A belt drives the generator on our mower's deck, and the generator must move to fit and tighten that belt. Please design the part that carries it.

The datum is the generator's axis in its normal place, on the deck's top. The generator is 116 mm across and stands upright, held by two M8 bolts at 42 mm to either side. The bolts go in from below. Its 59 mm pulley hangs down through an opening in the deck, which also clears the bolts' heads: it is 102 mm wide and reaches from 54 mm ahead of the axis to 44 mm behind it.

The deck has four M8 threads at ±80 mm across, 27 mm behind and 37 mm ahead of the axis. The belt runs forward and pulls with roughly 300 N. The part has to travel 23 mm forward and 13 mm back. An M6 bolt, 65 mm to the left and 17 mm up, draws it backward from a fixed lug behind.

It sits in dust and wet grass clippings. Build rate: 600 a year.

The slide is a flat plate with one edge turned up, laser-cut and folded from 3.04 mm S235. It measures 184 by 144 mm.

The travel is 23 + 13 = 36 mm, so four slots, 9 mm wide, are 36 mm long between their end centres. They lie 32 mm ahead of and behind the axis; the deck's threads are centred 5 mm further forward, which gives the uneven travel. The slots are at ±80 mm, where the bolts can be reached beside the generator.

A 62 mm hole lets the 59 mm pulley through when the generator is lowered in, and two 9 mm holes take its bolts.

The rear edge stands up 26 mm and has a 6.6 mm hole for the M6 bolt. At 65 mm from the middle, that bolt can be put in past the generator's 58 mm radius. So the belt is tightened from above, with a spanner. Black powder coat covers the plate.

The model, in build123d:

```python
"""Generator slide. The origin is on the generator's axis, in the underside; the jack bolt pulls at the flange"""

from build123d import *

PLATE, PLATE_R = 3.04, 3.2
M6_HOLE = 6.6
M8_HOLE = 9
GENERATOR_PULLEY_D = 59
GENERATOR_BOLT = 42
SLIDE_TRAVEL = (-23, 13)  # the generator's way in, to slip the belt on, and out, to take it up, as ISO 155 asks
SLIDE_HALF, SLIDE_FRONT, SLIDE_REAR, SLIDE_FLANGE = 92, -69, 75, 26
SLIDE_SLOTS = [(x, y) for x in (80, -80) for y in (-32, 32)]
JACK_X = 65
JACK_RISE = 17
Y = Vector(0, 1, 0)
Z = Vector(0, 0, 1)
CUT = Mode.SUBTRACT


def beside(points, gap, closed=False):
    """The corners of a line that runs gap to the left of the given one."""
    corners, out = [Vector(p) for p in points], []
    for k, p in enumerate(corners):
        legs = [p - corners[k - 1]] * (closed or k > 0) + [corners[(k + 1) % len(corners)] - p] * (closed or k < len(corners) - 1)
        a, b = [Z.cross(leg.normalized()) for leg in (legs[0], legs[-1])]
        out.append(tuple(p + (a + b) * (gap / (1 + a.dot(b))))[:2])
    return out


def outline(points):
    """A polygon; a third number rounds that corner."""
    flat = [p[:2] for p in points]
    turning = sum(a[0] * b[1] - a[1] * b[0] for a, b in zip(flat, flat[1:] + flat[:1]))
    with BuildSketch() as shape:
        Polygon(*(flat if turning > 0 else flat[::-1]), align=None)
        for p in points:
            if len(p) > 2:
                fillet(shape.vertices().sort_by_distance((*p[:2], 0))[0], p[2])
    return shape.sketch


def folded(points, t, r):
    """The section of a folded sheet: the points follow one face, and the metal lies to their left."""
    face, back = list(points), beside(points, t)
    for k in range(1, len(points) - 1):
        a, b, c = map(Vector, points[k - 1 : k + 2])
        left = (b - a).cross(c - b).Z > 0
        face[k], back[k] = (*face[k], r + t * left), (*back[k], r + t * (not left))
    return outline(face + back[::-1])


def holes(starts, way, d, length):
    add([Solid.make_cylinder(d / 2, length, Plane(p, z_dir=way)) for p in starts], mode=CUT)


with BuildPart() as slide:
    extrude(Plane.YZ * folded([(SLIDE_FRONT, 0), (SLIDE_REAR, 0), (SLIDE_REAR, SLIDE_FLANGE)], PLATE, PLATE_R), SLIDE_HALF, both=True)
    with BuildSketch():
        Circle(GENERATOR_PULLEY_D / 2 + 1.5)
        with GridLocations(2 * GENERATOR_BOLT, 0, 2, 1):
            Circle(M8_HOLE / 2)
        with Locations(SLIDE_SLOTS):
            SlotCenterToCenter(SLIDE_TRAVEL[1] - SLIDE_TRAVEL[0], M8_HOLE, rotation=90)
    extrude(amount=PLATE, mode=CUT)
    holes([(JACK_X, SLIDE_REAR, JACK_RISE)], -Y, M6_HOLE, PLATE)

result = slide.part
```
